A robot lays a turned part down, the rest under it turns half round about an upright axis, and the robot picks the part up by its other end. This piece is the rest.

- Parts are round, 18 mm in diameter, up to 65 mm long, 0.13 kg, and lie level across the axis.
- They must centre themselves when dropped a few millimetres off, and at least 20 mm must stay free at each end of a 65 mm part.
- It sits on the flat end of an upright 12 mm post and is held by one M4 button-head screw on the axis, with a head 7.6 mm across and 2.2 mm high.
- Half a turn takes one second.
- Parts arrive wet with coolant and must not be scratched by burrs.
- Yearly need: 100.

A round part centres itself in a V, and a strip bent into a fork gives a V with very little metal. I take 1 mm stainless 304, since a coating would wear off where parts land. It is laser cut, formed and tumbled to take off burrs.

The base is 14 x 12 mm with a 4.5 mm hole. Two prongs rise 20 mm from it, 12 mm apart inside, so the screw's head fits between them. Their tips, 17 mm long, lean out by 35° each. An 18 mm part touches them about 2 mm above the bend and hangs well clear of the screw. The mouth opens to about 32 mm, which forgives a part laid several millimetres off.

At 12 mm wide, the fork leaves 26 mm free at each end of a 65 mm part. The gap between the prongs is too narrow for a common press-brake punch, so they are bent round a block in a small fixture.

The model, in OpenSCAD:

```openscad
// Station fork.

$fn = 96;

CLEAR_4 = 4.5;
FORK_T = 1;
FORK_HALF = 7;
FORK_WIDE = 12;
PRONG_HIGH = 20;
TIP_HIGH = 17;
TIP_ANGLE = 35;
eps = 0.01;

// Inner and outer radii of the bends
BEND_IN = FORK_T;
BEND_OUT = 2 * FORK_T;

function setback(thick, angle) = (angle > 0 ? 2 : 1) * thick * tan(abs(angle) / 2);

function arc(centre, r, from, to) =
    let (steps = ceil($fn * abs(to - from) / 360))
    [for (i = [0 : steps])
        let (a = from + (to - from) * i / steps)
        centre + r * [cos(a), sin(a)]];

// Half of the folded strip, seen from the side: base, prong and tip
module half_profile() {
    foot = [FORK_HALF - setback(FORK_T, 90), BEND_OUT];
    neck = [FORK_HALF + BEND_IN, PRONG_HIGH - setback(FORK_T, -TIP_ANGLE)];
    tip = [FORK_HALF, PRONG_HIGH] + TIP_HIGH * [sin(TIP_ANGLE), cos(TIP_ANGLE)];

    polygon(concat(
        [[0, 0]],
        arc(foot, BEND_OUT, -90, 0),
        arc(neck, BEND_IN, 180, 180 - TIP_ANGLE),
        [tip, tip + FORK_T * [-cos(TIP_ANGLE), sin(TIP_ANGLE)]],
        arc(neck, BEND_OUT, 180 - TIP_ANGLE, 180),
        arc(foot, BEND_IN, 0, -90),
        [[0, FORK_T]]
    ));
}

module station_fork() {
    difference() {
        rotate([90, 0, 0])
            linear_extrude(FORK_WIDE, center = true)
                union() {
                    half_profile();
                    mirror([1, 0]) half_profile();
                }
        translate([0, 0, -eps])
            cylinder(d = CLEAR_4, h = FORK_T + 2 * eps);
    }
}

station_fork();
```
